A research robot's column is a 100 mm square profile with two vertical T-slots in its front face, 50 mm apart and 10 mm wide, which take M6 nuts behind 4.5 mm lips and are 14.5 mm deep in the middle. This part turns that face into a mounting panel at chest height: it carries a camera holder, 20 mm wide and 60 mm high, by two M4 screws on the centre line, 32 mm apart, and should offer dealers at least eight more M4 points round it, on a front that stays flat. Camera and holder weigh under 0.2 kg, the room is dry, and 100 are needed a year.

The load is tiny, so threads and screw heads set the thickness. I use 8 mm 6061 plate, laser cut, then drilled, tapped and anodised. That gives an M4 screw two diameters of thread without inserts.

The plate is 122 x 145 mm, a little wider than the column. Four M6 screws reach the slots, in two rows 124 mm apart. Their button heads are 3.3 mm high and sink into counterbores 3.5 mm deep, so the front stays flat. The 4.5 mm left under each head lets an M6x16 reach 11.5 mm behind the plate, short of the slot's floor at 14.5 mm.

Two M4 threads on the centre line take the camera holder, and nine more are spread round it. The upper corners are rounded to 9 mm, and each side has a shallow waist.

The model, in CadQuery:

```python
"""Chest plate."""

import cadquery as cq

CLEAR = {2: 2.4, 2.5: 2.9, 3: 3.4, 4: 4.5, 5: 5.5, 6: 6.6, 12: 13}
SLOT_X = 25
CHEST = dict(width=122, waist=106, low=1044, high=1189, waist_z=(1086, 1146), t=8, screws=(1056, 1180), counterbore=(11.5, 3.5), fork=(1068, 1100),
             spare=((0, 1180), (-30, 1155), (30, 1155), (-41, 1094), (41, 1094), (-47, 1118), (47, 1118), (-47, 1146), (47, 1146)))


def chest_plate():
    """Drawn as (x, y), with y the height above the floor; the plate's back, against the column, is z = 0, and its front is z = 8."""
    low, high = CHEST["waist_z"]
    waist = (
        cq.Workplane("XY")
        .pushPoints([(side * (CHEST["waist"] / 2 + 15), (low + high) / 2) for side in (-1, 1)])
        .rect(30, high - low)
        .extrude(CHEST["t"])
        .edges("|Z")
        .fillet(6)
    )
    return (
        cq.Workplane("XY")
        .center(0, (CHEST["low"] + CHEST["high"]) / 2)
        .rect(CHEST["width"], CHEST["high"] - CHEST["low"])
        .extrude(CHEST["t"])
        .edges("|Z and >Y")
        .fillet(9)
        .cut(waist)
    )


def chest_screws():
    return [(x, z) for x in (-SLOT_X, SLOT_X) for z in CHEST["screws"]]


chest = (
    chest_plate()
    .faces(">Z")
    .workplane(origin=(0, 0, 0))
    .pushPoints(chest_screws())
    .cboreHole(CLEAR[6], *CHEST["counterbore"])
    .faces(">Z")
    .workplane(origin=(0, 0, 0))
    .pushPoints([*CHEST["spare"], *[(0, z) for z in CHEST["fork"]]])
    .hole(4)
)

result = chest
```
